- Holds a wire feeder on top of a robot's elbow, tilted up 9° toward the front.
- Datum: the elbow's flat top; x forward from the elbow axis, y left from the forearm's axis, z up.
- Elbow top: flat from about x 90 to 275; can be tapped. A cable gland, 22 mm across, stands on it at x 250, y -14.
- Feeder: stands on two insulating bars, each 54 mm long across the arm, from y -39 to 15, with an M6 thread in both ends at x 76, z 17 and x 204, z 38.
- The feeder's floor lies 16 mm above those threads, square to the tilt. Keep at least 5 mm from it for insulation.
- A 13 mm welding lead and an 8 mm hose pass along the right side and need tying.
- Loads: feeder about 7 kg; a 100 N downward tug 253 mm ahead of the front threads; a 150 N sideways push 209 mm behind the rear threads.
- Welding shop; 400 a year.

The feeder is tilted and the elbow is flat, so I let the side walls of a channel take up the difference. It is one 3 mm steel blank, laser cut and bent twice, then powder coated. Cutting the slope into the walls costs nothing extra.

The channel is 54.5 mm wide inside, to take the bars between its walls. A width of 54 mm leaves the bars no play, and the powder coat takes up about 0.15 mm more, so they don't go in. At 54.5 mm they have 0.35 mm of play after coating, and the screws draw the walls onto them. M6 screws go through both walls into the bars' ends. The walls rise from about 20 mm above the elbow at the back to 50 mm at the front, and stop 8 mm below the feeder's floor.

The base is 134 mm long, with four M6 screws 102 × 28 mm apart. The walls run 54 mm further back to reach the rear bar. A 100 N tug lifts that bar with 100 × 253 / 130 = 195 N, shared by two screws.

The 150 N push is worse. It drives the rear bar sideways with 150 × 339 / 130 = 391 N, 22 mm behind the base. The two walls are 21 mm high where they leave the base, and bend there with 391 / 2 × 22 / (21 × 3² / 6) = 137 MPa. Soft DC01 sheet may yield at 140 MPa, which leaves nothing for the bending that the walls get when the screws draw them onto the bars. The bar keeps the walls parallel, which helps them, but I wouldn't count on that: the blank must be S235, which yields at 235 MPa, 235 / 137 = 1.7 times what the push asks.

Three slots in one wall take the ties for lead and hose.

The model, in CadQuery:

```python
"""Feeder bracket. Here z counts from the elbow axis, 190 below the elbow's flat top."""

import math
import cadquery as cq

FEEDER_AT, FEEDER_TILT = (15, 0, 214), 9
CLEARANCE = {3: 3.4, 4: 4.5, 5: 5.5, 6: 6.6, 8: 9, 10: 11, 12: 13.5}

ELBOW_TOP = 190
SADDLE_SCREWS = [(x, y) for x in (112, 214) for y in (-26, 2)]
SADDLE_T = 3
BAR_X = (52, 182)
BAR_SCREW_Z = -16
SADDLE_Y = (-42.25, 18.25)  # 54.5 inside: the bars are 54 long, and the walls are powder coated
BAR_STAGGER, SADDLE_TOP = 7, -8  # in each bar, the feeder's own screws and those of this earthed bracket keep twice the stagger apart


def on_elbow(u, v):
    tilt = math.radians(FEEDER_TILT)
    return (
        FEEDER_AT[0] + u * math.cos(tilt) - v * math.sin(tilt),
        FEEDER_AT[2] + u * math.sin(tilt) + v * math.cos(tilt),
    )


def saddle():
    """A channel on the elbow whose walls slope with the feeder."""
    (near, far), bend, x0, x1 = SADDLE_Y, 2 * SADDLE_T, 98, 232
    low = ELBOW_TOP + bend
    # The inner radius of every bend is one thickness.
    outer, inner = bend * math.sqrt(0.5), SADDLE_T * math.sqrt(0.5)
    base = (
        cq.Workplane("YZ", origin=(x0, 0, 0))
        .moveTo(near + bend, ELBOW_TOP)
        .lineTo(far - bend, ELBOW_TOP)
        .threePointArc((far - bend + outer, low - outer), (far, low))
        .lineTo(far - SADDLE_T, low)
        .threePointArc((far - bend + inner, low - inner), (far - bend, ELBOW_TOP + SADDLE_T))
        .lineTo(near + bend, ELBOW_TOP + SADDLE_T)
        .threePointArc((near + bend - inner, low - inner), (near + SADDLE_T, low))
        .lineTo(near, low)
        .threePointArc((near + bend - outer, low - outer), (near + bend, ELBOW_TOP))
        .close()
        .extrude(x1 - x0)
    )
    back = on_elbow(28, SADDLE_TOP)
    side = [(x0, low), (x1, low), on_elbow(218, SADDLE_TOP), back, (back[0] + 3, low + 2), (x0, low + 2)]
    walls = (
        cq.Workplane("XZ", origin=(0, far, 0))
        .polyline(side)
        .close()
        .extrude(far - near)
        .edges("|Y")
        .filter(lambda e: e.Center().x < x0 - 1 or e.Center().z > low + 3)
        .fillet(3)
    )
    inside = cq.Workplane("XY", origin=(x0, (near + far) / 2, low)).box(400, far - near - 2 * SADDLE_T, 200)
    return base.union(walls.cut(inside))


SADDLE_BOLTS = [on_elbow(x + BAR_STAGGER, BAR_SCREW_Z) for x in BAR_X]
TIE_X, TIE_SLOTS = 148, (-13, -24, -35)  # for the welding lead and the gas hose

screw_holes = (
    cq.Workplane("XY", origin=(0, 0, ELBOW_TOP))
    .pushPoints(SADDLE_SCREWS)
    .circle(CLEARANCE[6] / 2)
    .extrude(SADDLE_T)
)
bolt_holes = (
    cq.Workplane("XZ", origin=(0, SADDLE_Y[1], 0))
    .pushPoints(SADDLE_BOLTS)
    .circle(CLEARANCE[6] / 2)
    .extrude(SADDLE_Y[1] - SADDLE_Y[0])
)
# Slots for cable ties, 4 longer than they are wide
tie_slots = (
    cq.Workplane("XZ", origin=(0, SADDLE_Y[0] + SADDLE_T, 0))
    .pushPoints([on_elbow(TIE_X, z) for z in TIE_SLOTS])
    .slot2D(7, 3)
    .extrude(SADDLE_T)
)

result = saddle().cut(screw_holes).cut(bolt_holes).cut(tie_slots)
```
